A robot's front bumper slides 12 mm back when it hits something. This part stands on the bumper's steel plate and links it to a guide. Zero is the plate's top, below the guide's axis; the lug's rear face lies at zero fore and aft.

- Plate: two M4 threads, 11 mm to each side and 12 mm ahead.
- Guide: a fixed 6 mm shoulder screw 10 mm up, running fore and aft. Its 10 mm head stops the part in front. The plate has slight vertical play, and no weight may reach the screw.
- Behind: a 10 mm coil spring pushes with 8 to 17 N, and a fixed block, 25 mm wide, ends the travel.
- An M3 set screw, 14 mm up and 15 mm to one side, works a switch. The side differs between left and right.
- Above: the chassis, 18 mm up.

An off-centre hit can put 300 N on one part. Yearly need: 600.

A foot and an upright are all that is needed, so I saw 38 mm lengths from 6063-T6 angle, 3 mm thick, and drill them in a jig.

The upright is trimmed to 17 mm and passes 1 mm under the chassis. Its guide hole is 8 mm, which leaves 1 mm all round the screw. The plate can sink through its play without loading the guide, while the spring and the screw's head still find a rim to press on.

M3 threads are cut on both sides, 15 mm from the middle. Only one is used, but the same piece then fits left and right. The set screw passes beside the 25 mm block.

When 300 N meets the block at the guide's height, 7 mm above the foot, the 38 × 3 mm root sees 300 × 7 / 57 = 37 MPa.

The model, in CadQuery:

```python
"""Bumper lug."""

import cadquery as cq

CLEAR = {2: 2.4, 3: 3.4, 4: 4.5, 5: 5.5, 6: 6.6, 10: 10.5}  # clearance holes
BUMPER_TOP = 43
LUG, LUG_T, LUG_SCREW, LUG_HOLE = (38, 20, 17), 3, (11, 12), 8  # the hole is wide, so that no weight reaches the shoulder screw
GUIDE_Z = 53
STRIKER = (15, 14)


def pair(x, y=0, centre=(0, 0)):
    return [(centre[0] + i * x, centre[1] + y) for i in (1, -1)]


wide, foot, high = LUG
lug = (
    cq.Workplane("YZ")
    .polyline([(0, 0), (foot, 0), (foot, LUG_T), (LUG_T, LUG_T), (LUG_T, high), (0, high)])
    .close()
    .extrude(wide / 2, both=True)
)
foot_holes = cq.Workplane("XY").pushPoints(pair(*LUG_SCREW)).circle(CLEAR[4] / 2).extrude(LUG_T)
guide_hole = (
    cq.Workplane("XZ")
    .center(0, GUIDE_Z - BUMPER_TOP)
    .circle(LUG_HOLE / 2)
    .extrude(3 * LUG_T / 2, both=True)
)
striker_holes = (
    cq.Workplane("XZ")
    .pushPoints(pair(*STRIKER))
    .circle(1.5)
    .extrude(3 * LUG_T / 2, both=True)
)

result = lug.cut(foot_holes).cut(guide_hole).cut(striker_holes)
```
